Please design the lower shell of a 212 g folding quadcopter; 100,000 a year, dry outdoor use. Datum: floor z 0, midplane x 0, y aft.

- Upper shell: rim at z 18.1, x ±18, y −58.8 to 42, with ears over the rear arms out to x ±30, y 8 to 41; 3.6 mm screw bosses end there at (±13.8, −41.5).
- Rear arms: eyes bored 5.2, z 11.8 to 17.8, on axes (±24, 17.6), under 3.7 mm holes in that shell. They stop 39.5° aft and 88.5° forward of square; flanks pass 3.3 and 11.9 from the axis. Lift 1.08 N at 87 mm. Washers 5 x 7 x 2 below.
- Shell screws, all 1.7 mm and driven from below: up both rear arm axes and into those bosses. Two more, above the battery, are reached through the floor at (±11.5, 29.6); heads 3.2.
- Detent springs 17 x 5.6 x 0.3 press on the eyes, backs at x ±17.1.
- Battery: 30.8 wide, underside z 8.6, leaves aft.
- Its plug: underside z 12, y −31 to −22.
- Camera lugs: x ±11.8, 5.8 wide, z 13 to 18.1, through the front.
- Flow sensor: 8.4 square, looking down at (0, −46).
- Video board: underside z 11.2, holes ±8 about (0, −45.5), two 1.4 mm screws from above, 1.5 W.

Rear feet reach the floor; 10 N each.

The shell has to carry two arm hinges, guide the battery and form feet, all in one piece. I mould it in ABS with 1.1 mm walls, opening at the rim.

- **Hinges:** 5 mm posts end in 3.6 mm spigots that enter the upper shell, so each post is held at both ends. Lift gives 1.08 × 87 = 94 N mm. A hard seat 0.05 mm under the eye's heel shares it with the shell above, so the rubber washer does not.
- **Stops:** the ends of each hinge's mouth meet the arm's flanks.
- **Springs:** pocketed posts hold their ends.
- **Battery:** ledges at z 8.6 and cheeks with 0.3 mm of side play run unbroken to the open tail. Solid rails would be nearly 3 mm thick, over twice the wall, so they would sink, pull the shell out of true and slow the moulding. I core them from below, which leaves 1.1 mm under the ledges and behind the cheeks, and shows outside as a stepped channel along each lower edge of the hull. The hinge floors join the hull at the top step, so their drop test must load that too.
- **Plug:** two ribs end 0.25 mm below it and keep it from dropping.
- **Feet:** hollow skids reach z 0 at the rear and 0.4 in front.
- **Heat:** floor slots let air reach the video board and battery.

Most inside corners are sharp, so the hinge floors need a drop test.

The part in build123d (millimetres):

```python
"""Belly."""

import math
from typing import NamedTuple
from build123d import *

SIDES = (1, -1)  # left, right
WALL = 1.1  # of chassis and belly
COVE = 0.55
DRAFT, SLIGHT, SHUT_OFF = 1.0, 0.6, 3  # of walls; of ribs, bosses and bores; where the mould's halves meet
CLEAR = 2.0
HEAD_ROOM = 3.6
SMALL_PILOT = 1.1
SMALL_CLEAR = 1.7
SMALL_BOSS = 3.0
SPIGOT_D = 3.6
SPIGOT_H = 0.9
SPIGOT_PLAY = 0.12
TAIL_SCREW = (11.5, 29.6)
HULL_HALF, HULL_FRONT, HULL_BACK = 18.0, -58.8, 42.0
SEAM = 18.1  # between belly and chassis
BELLY_Z, BILGE_Z, BILGE_HALF = 4.3, 8.3, 14.6
EAR = [(14, 7.1), (29.9, 9.8, 1.6), (30.1, 23.6, 2), (17.4, 42.0), (14, 42.0)]
EAR_BLEND = [(17.4, 4.5), (17.95, 4.5), (18.2, 7.5, 2.4), (21.2, 8.35), (21.2, 9), (17.4, 9)]  # into the hull's flank
EAR_LOW = (8.0, 10.2)
BELLY_SCREW, YOKE_SCREW = (13.8, -41.5), (11.8, -54.2)
SKIDS = [(6.8, 22, 37, 0), (7.3, -52, -43, 0.4)]  # x, from y, to y, foot; the front pair carries the folded craft, and stops a landing before the camera does
FLOW_Y, FLOW_BODY = -46, 8.4  # downward lens
VIDEO_Y = -45.5
VIDEO_Z = 11.2
VIDEO_HOLES = [(8, -8), (-8, 8), (8, 8), (-8, -8)]  # the first two take screws, the others pins
PACK_HALF = 15.4
PACK_Y = (-23.0, 47.6)
PACK_Z = (8.6, 27.8)
PACK_MID = sum(PACK_Z) / 2
GUIDE_X, GUIDE_H = PACK_HALF + 0.3, 1.8  # unbroken rails along its two lower edges
PACK_BOARD_Y = -17.2
POWER_H = 5.2
SOCKET_BASE = 4.7
POWER_L = 9.0
POWER_DOWN, POWER_FLOAT = 3.6, 0.25  # under the pack's middle; play of the plug in its holder
POWER_Z = PACK_MID - POWER_DOWN


class Arm(NamedTuple):
    pivot: tuple  # x, y of the left one
    z: float
    heading: float  # open, from +x
    fold: float
    motor: tuple  # along and across the arm
    root: tuple  # outline from the trailing flank round the eye to the leading flank
    ramp: tuple  # where the underside drops from the root to the full depth
    crease: tuple  # where the ridge on top begins, at the two flanks
    screws: tuple  # of the cover
    slot: tuple  # the narrow way of the wires through the root, in the same order as its outline


FRONT = Arm((22.3, -46), 28.5, -22, 105, (78.4, -3.9), ((10, 0.4, 6), (2, 4.4), (-1, 0), (-1, -5.2), (8, -8.2, 5)), (16, 22), (11.5, 22.5), (30, 55, 75),
            ((14, -2.7), (8, -2.2, 3), (4.1, 1.3), (2.8, -2.4), (7.4, -4.7, 4), (14, -5.1)))
REAR = Arm((24, 17.6), 6.3, 39.5, -128, (86.6, 7.6), ((8, 11.9, 5), (0, 5), (-1, 0), (1.5, -4.9), (11.5, 3.3, 6)), (26, 34), (26, 17.5), (41, 71),
           ((24, 8.8), (9.6, 8.8, 5), (2.6, 2.9), (4.4, -0.3), (10.6, 6.4, 3), (24, 6.4)))
ARM_HALF = 4.3
ROOT_Z = 5.5
ARM_TOP = 11.5
POST_D, EYE_R, EYE_LIFT = 5.0, 5.75, 0.3
FENCE, FENCE_H = (3.77, 4.7), 1.7  # round the rubber washer, and floor of the wire way
HEEL, HEEL_PLAY = (6.0, 55), 0.05  # hard seat under the eye's inner rim, so that thrust cannot tip the arm: radius, half angle
LEAF, LEAF_SPAN, LEAF_BEND = (17, 5.6, 0.3), 15, 1.2  # detent leaf of 35 N/mm, its inner radius
NOSE_ANGLE, NOSE_FLANK, NOSE_CLEAR = 40, 0.3, 0.05
NOSE_H = (2 * LEAF_BEND + LEAF[2]) * (1 - math.cos(math.radians(NOSE_ANGLE))) + NOSE_FLANK * math.sin(math.radians(NOSE_ANGLE))
LUG_W = 5.8
LUG_H = 5.1
SIDE_VIEW = Plane.YZ  # (y, z), at x
END_VIEW = Plane(origin=(0, 0, 0), x_dir=(1, 0, 0), z_dir=(0, -1, 0))  # (x, z), at -y
CUT = Mode.SUBTRACT


def slope(degrees):
    return math.tan(math.radians(degrees))


def turned(point, degrees, about=(0, 0)):
    c, s = math.cos(math.radians(degrees)), math.sin(math.radians(degrees))
    return about[0] + c * point[0] - s * point[1], about[1] + s * point[0] + c * point[1]


def both(half):
    """A symmetric outline from its corners at x >= 0."""
    return [*half, *[(-c[0], *c[1:]) for c in reversed(half) if c[0]]]


def flipped(corners, side):
    return [(side * c[0], *c[1:]) for c in corners]


def oblong(x0, x1, y0, y1, r=0):
    return [(x0, y0, r), (x1, y0, r), (x1, y1, r), (x0, y1, r)]


def outline(corners, at=0.0, grow=0.0, plane=Plane.XY):
    """The face through corners (x, y, radius), moved outward by grow, at a height over the plane."""
    spots = [Vector(c[0], c[1], at) for c in corners]
    hand = math.copysign(1, sum(a.cross(b).Z for a, b in zip(spots, spots[1:] + spots[:1])))
    bends = []
    for k, here in enumerate(spots):
        come, go = (here - spots[k - 1]).normalized(), (spots[(k + 1) % len(spots)] - here).normalized()
        here = here + (come + go).cross(Vector(0, 0, hand)) * (grow / (1 + come.dot(go)))
        r = corners[k][2] if len(corners[k]) > 2 else 0
        if r:
            r, half = max(r + grow * math.copysign(1, hand * come.cross(go).Z), 0.2), math.acos(come.dot(go)) / 2
            bends.append([here - come * (r * math.tan(half)), here + (go - come).normalized() * (r / math.cos(half) - r), here + go * (r * math.tan(half))])
        else:
            bends.append([here])
    edges = []
    for bend, after in zip(bends, bends[1:] + bends[:1]):
        edges += [Edge.make_three_point_arc(*bend)] if len(bend) == 3 else []
        edges.append(Edge.make_line(bend[-1], after[0]))
    return plane * Face(Wire(edges))


def prism(corners, start, end, draft=DRAFT, grow=0.0, plane=Plane.XY):
    """An outline drawn from start to end, narrowing by the draft."""
    first = outline(corners, start, grow, plane)
    if not draft:
        return Solid.extrude(first, plane.z_dir * (end - start))
    return Solid.make_loft([first.outer_wire(), outline(corners, end, grow - abs(end - start) * slope(draft), plane).outer_wire()], ruled=True)


def peg(at, d, start, end, draft=SLIGHT, plane=Plane.XY):
    """A boss or core pin, d across at start, narrowing toward end."""
    foot = Plane(origin=plane.from_local_coords((*at, start)), x_dir=plane.x_dir, z_dir=plane.z_dir * math.copysign(1, end - start))
    long = abs(end - start)
    return Solid.make_cone(d / 2, d / 2 - long * slope(draft), long, foot) if draft else Solid.make_cylinder(d / 2, long, foot)


def block(x0, x1, y0, y1, z0, z1):
    return Solid.make_box(abs(x1 - x0), abs(y1 - y0), abs(z1 - z0), Plane((min(x0, x1), min(y0, y1), min(z0, z1))))


def pair(solid):
    return [solid, solid.mirror(Plane.YZ)]


def spots(at):
    return [(s * at[0], at[1]) for s in SIDES]


def square(size, y=0.0, r=0):
    return oblong(-size / 2, size / 2, y - size / 2, y + size / 2, r)


def inside_corners(part, *boxes):
    """The sharp inside corners that lie wholly in one of these boxes (x0, x1, y0, y1, z0, z1), or in its mirror image across the craft."""
    within = lambda p, x0, x1, y0, y1, z0, z1: x0 <= abs(p.X) <= x1 and y0 <= p.Y <= y1 and z0 <= p.Z <= z1
    normals, corners = {}, ShapeList()
    for face in part.faces():
        for edge in face.edges():
            middle = edge @ 0.5
            if any(within(middle, *box) and within(edge @ 0, *box) and within(edge @ 1, *box) for box in boxes):
                normal = face.normal_at(middle)
                if normals.setdefault(edge, normal).cross(normal).dot(edge % 0.5) > 0.5:
                    corners.append(edge)
    return corners


def fence(plan, foot, top, plane=Plane.XY):
    """A low wall round a module, which clocks it."""
    return prism(plan, foot, top, DRAFT, 1.2, plane) - prism(plan, foot, top, -DRAFT, 0.06, plane)


def spigot_hole(at, mouth, floor, play=SPIGOT_PLAY):
    """It takes a spigot, with a lead-in."""
    way, d = math.copysign(1, floor - mouth), SPIGOT_D + play
    return peg(at, d, mouth - way, floor, 0) + peg(at, d + 0.6, mouth - way * 0.05, mouth + way * 0.3, 45)


def leaf_x(arm):
    """The back of the detent leaf."""
    return arm.pivot[0] - EYE_R - NOSE_CLEAR - NOSE_H - LEAF[2]


def on_arm(arm, point, folded=False):
    """A point of the left arm, in the plan of the craft."""
    return turned(point, arm.heading + arm.fold * folded, arm.pivot)


HULL_PLAN = both([(HULL_HALF, HULL_FRONT, 3), (HULL_HALF, HULL_BACK)])
PLUG_Y = (PACK_BOARD_Y - SOCKET_BASE - 0.2 - POWER_L, PACK_BOARD_Y - SOCKET_BASE - 0.2)


def arm_pocket(arm):
    """The room that an arm's root sweeps; its two ends are the stops."""
    lean = ROOT_Z * slope(DRAFT)
    trail, lead = arm.motor[1] + ARM_HALF - lean, arm.motor[1] - ARM_HALF + lean
    if arm is FRONT:
        return [on_arm(arm, (2, lead)), on_arm(arm, (24, lead)), (50, arm.pivot[1]), on_arm(arm, (30, trail), True), on_arm(arm, (12, trail), True), on_arm(arm, (6, trail + 2.4), True)]
    return [on_arm(arm, (2.6, -5), True), on_arm(arm, (arm.root[-1][0], lead), True), on_arm(arm, (20, lead), True), (50, arm.pivot[1]),
            on_arm(arm, (22, trail)), on_arm(arm, (7, trail)), arm.pivot]


def leaf_seats(arm, side, floor):
    """Two pocketed posts that carry the ends of a detent leaf: the posts, the pockets.."""
    x, top, foot = leaf_x(arm), arm.z + ARM_TOP - 0.1, arm.z + ROOT_Z + 0.1
    posts, pockets = [], []
    for way in (1, -1):
        y = lambda d: arm.pivot[1] + way * d
        posts.append(prism(flipped(oblong(x - 1.1, x + 2.15, y(LEAF_SPAN / 2), y(LEAF[0] / 2 + 1.25)), side), floor - 0.5, top, SLIGHT))
        pockets.append(prism(flipped(oblong(x, x + 1.0, y(LEAF_SPAN / 2 - 1), y(LEAF[0] / 2 + 0.1)), side), foot, top + 1, -SLIGHT))
    return posts, pockets


def hinge_post(arm, side):
    """With its spigot, the fence round its washer and the heel's seat.."""
    floor, top, (outer, half) = arm.z + ROOT_Z - EYE_LIFT, arm.z + ARM_TOP, HEEL
    sector = [arm.pivot, *[turned((2 * outer, 0), arm.heading + 180 + angle, arm.pivot) for angle in (-half, 0, half)]]
    at = (side * arm.pivot[0], arm.pivot[1])
    with BuildPart() as post:
        add(peg(at, 2 * outer, floor - 0.5, floor + EYE_LIFT - HEEL_PLAY, 0) & prism(flipped(sector, side), floor - 1, floor + 1, 0))
        add(peg(at, 2 * FENCE[1] + 0.06, floor - 0.5, floor + FENCE_H, DRAFT))
        add(peg(at, 2 * FENCE[0] - 0.06, floor, top, -DRAFT), mode=CUT)
        add(peg(at, POST_D, floor - 0.5, top, SLIGHT))
        add([peg(at, SPIGOT_D, top, top + SPIGOT_H - 0.3, 0), peg(at, SPIGOT_D, top + SPIGOT_H - 0.3, top + SPIGOT_H, 30)])
    return post.part.solid()


def guide_rail(root, face, inner):
    """The left rail in a corner of the battery's tunnel: a ledge at the height face, and a cheek with a lead-in at the mouth.."""
    way, wall, mouth = math.copysign(1, face - root), HULL_HALF - WALL / 2, HULL_BACK - 0.8
    cheek = [(GUIDE_X, PACK_Y[0] - 0.5), (GUIDE_X, mouth - 4), (GUIDE_X + 0.7, mouth), (wall, mouth), (wall, PACK_Y[0] - 0.5)]
    rail = (prism(oblong(inner, wall, PACK_Y[0] - 0.5, mouth), root, face, 0) + prism(cheek, root, face + way * GUIDE_H, 0)).solid()
    return rail.fillet(COVE, inside_corners(rail, (inner, wall, PACK_Y[0] - 1, HULL_BACK, face - 0.1, face + 0.1)))


def rail_core(inner):
    """The room under the left rail, open below. Its three steps leave a wall under the ledge, round the cheek and under the hinge's floor."""
    x, mouth, hinge = GUIDE_X + WALL, HULL_BACK - 0.8, REAR.z + ROOT_Z - EYE_LIFT
    ledge = [(0, PACK_Y[0] - 9), (x, PACK_Y[0] - 9), (x, mouth - 4), (x + 0.7, mouth), (0, mouth)]  # it follows the cheek's lead-in
    cheek = oblong(0, HULL_HALF - 0.1, PACK_Y[0] - 9, HULL_BACK)
    room = prism(oblong(inner + WALL, HULL_HALF + 1.5, PACK_Y[0] - 0.5 + WALL, mouth - 0.6), BELLY_Z, hinge - WALL, SLIGHT)
    return (room - prism(ledge, PACK_Z[0] - WALL, SEAM, -SLIGHT) - prism(cheek, PACK_Z[0] + GUIDE_H - WALL, SEAM, -SLIGHT)).solid()


def tunnel_plan(inset):
    return both([(HULL_HALF - inset, HULL_FRONT + inset, 3 - inset), (HULL_HALF - inset, HULL_BACK + 2)])


def hinge_mouth(arm):
    floor = arm.z + ROOT_Z - EYE_LIFT
    return prism(arm_pocket(arm), floor, floor + 10, -2.5)


def belly_gates():
    """The ways in of battery and yoke."""
    return [prism(oblong(-PACK_HALF - 0.7, PACK_HALF + 0.7, HULL_BACK - 1.6, HULL_BACK + 1), PACK_Z[0] - 0.2, SEAM + 1, -SHUT_OFF),
            *pair(prism(oblong(YOKE_SCREW[0] - LUG_W / 2, YOKE_SCREW[0] + LUG_W / 2, HULL_FRONT - 1, HULL_FRONT + 2), SEAM - LUG_H, SEAM + 1, -SHUT_OFF, 0.1))]


floor, ear_floor, well = BELLY_Z + WALL, REAR.z + ROOT_Z - EYE_LIFT, HULL_HALF - WALL
section = both([(BILGE_HALF, BELLY_Z, 2), (HULL_HALF - 0.35, BILGE_Z, 2), (HULL_HALF + 0.07, SEAM + 2)])
lengthwise = [(HULL_FRONT - 0.07, SEAM + 2), (HULL_FRONT + 0.4, BILGE_Z), (HULL_FRONT + 3, BELLY_Z - 1), (HULL_BACK - 0.3, BELLY_Z - 1), (HULL_BACK + 0.05, SEAM + 2)]
tub = lambda wall: prism(section, -50, 70, 0, -wall, END_VIEW) & prism(lengthwise, -30, 30, 0, -wall, SIDE_VIEW)
ear_under = prism([(HULL_HALF - 4, EAR_LOW[0] - 1.1), (31, EAR_LOW[1] + 0.3), (31, 0), (HULL_HALF - 4, 0)], -50, 0, 0, plane=END_VIEW)
with BuildPart() as belly:
    add(tub(0) & prism(HULL_PLAN, SEAM, 0, SLIGHT, 0.02))
    add(pair((prism(EAR, SEAM, BELLY_Z) - ear_under - block(0, HULL_HALF - 1.4, 0, 50, 0, 30)).solid()))
    add(pair(prism(EAR_BLEND, SEAM, BILGE_Z + 0.6)))
    # rooms
    add(tub(WALL) & prism(tunnel_plan(WALL), SEAM + 1, 0, SLIGHT), mode=CUT)
    add(belly_gates(), mode=CUT)
    add(pair(prism(EAR, SEAM + 0.1, ear_floor, DRAFT, -WALL)), mode=CUT)
    add(pair(prism([(HULL_HALF - WALL / 2, 7.9), *EAR[1:3], (HULL_HALF - WALL / 2, 41)], ear_floor - WALL, 0, 0, -WALL - 0.1)), mode=CUT)
    # rear hinges
    add(pair(hinge_mouth(REAR)), mode=CUT)
    for s in SIDES:
        posts, pockets = leaf_seats(REAR, s, PACK_Z[0] + 0.4)
        add([*posts, hinge_post(REAR, s)])
        add([*pockets, peg((s * REAR.pivot[0], REAR.pivot[1]), CLEAR + 0.05, SEAM + 1, ear_floor - 2)], mode=CUT)
    # skids, battery rails, screw towers, the two ribs under the plug, module seats
    for x, start, end, foot in SKIDS:
        skid = oblong(x - 2, x + 2, start, end, 1.8)
        add(pair(prism(skid, BELLY_Z + 0.3, foot, 3)))
        add(pair(prism(skid, floor + 0.5, foot + WALL, 2, -0.95)), mode=CUT)
    add(pair(guide_rail(BELLY_Z, PACK_Z[0], 13.6) & tub(WALL / 2)))
    add(pair(rail_core(13.6)), mode=CUT)  # else the rails would sink
    add([peg(p, HEAD_ROOM + 2, SEAM + SPIGOT_H, BELLY_Z, -SLIGHT) - (block(-20, 20, -50, -30, 0, BILGE_Z + 1) - tub(WALL / 2)) for p in spots(BELLY_SCREW)])
    add(pair(prism(oblong(BELLY_SCREW[0], well + 0.3, BELLY_SCREW[1] - 2.2, BELLY_SCREW[1] + 2.2), SEAM, BELLY_Z, -SLIGHT) & tub(WALL / 2)))
    add([spigot_hole(p, SEAM + SPIGOT_H, SEAM) for p in spots(BELLY_SCREW)], mode=CUT)
    add([peg(p, HEAD_ROOM, SEAM - WALL, 0, -SLIGHT) for p in spots(BELLY_SCREW)] + [peg(p, CLEAR, SEAM - 3, 25, 0) for p in spots(BELLY_SCREW)], mode=CUT)
    add([peg(p, HEAD_ROOM, 0, floor + 0.5, 0) for p in spots(TAIL_SCREW)], mode=CUT)
    add(pair(prism(oblong(2, 3, PLUG_Y[0] + 0.5, PLUG_Y[1] - 1.5), POWER_Z - POWER_H / 2 - POWER_FLOAT, floor - 0.5, -SLIGHT)))
    posts = [(x, VIDEO_Y + y) for x, y in VIDEO_HOLES]
    add([peg(p, SMALL_BOSS, VIDEO_Z, floor - 0.5, -DRAFT) for p in posts] + [peg(p, SMALL_CLEAR - 0.15, VIDEO_Z, VIDEO_Z + 1.4, 3) for p in posts[2:]])
    add([peg(p, SMALL_PILOT, VIDEO_Z + 1, VIDEO_Z - 4.4, 0) for p in posts[:2]], mode=CUT)
    add(fence(square(FLOW_BODY, FLOW_Y), floor - 0.1, floor + 1.8))
    # vents and the downward lens
    add([prism(oblong(x - 0.7, x + 0.7, y, y + 15, 0.6), 0, floor + 0.5, 0) for x in (-10, -6, -2, 2, 6, 10) for y in (-19, 1)], mode=CUT)
    add([prism(oblong(x - 0.8, x + 0.8, -39.4, -31.6, 0.7), 0, floor + 0.5, 0) for x in (-4.5, -1.5, 1.5, 4.5)], mode=CUT)
    add([vent for y in ((-54.5, -45.5), (-37.5, -26)) for vent in pair(prism(oblong(10.6, 12.2, *y, 0.7), 0, floor + 0.5, 0))], mode=CUT)
    add(peg((0, FLOW_Y), 6.4, 0, floor + 0.5, 0), mode=CUT)

result = belly.part
```
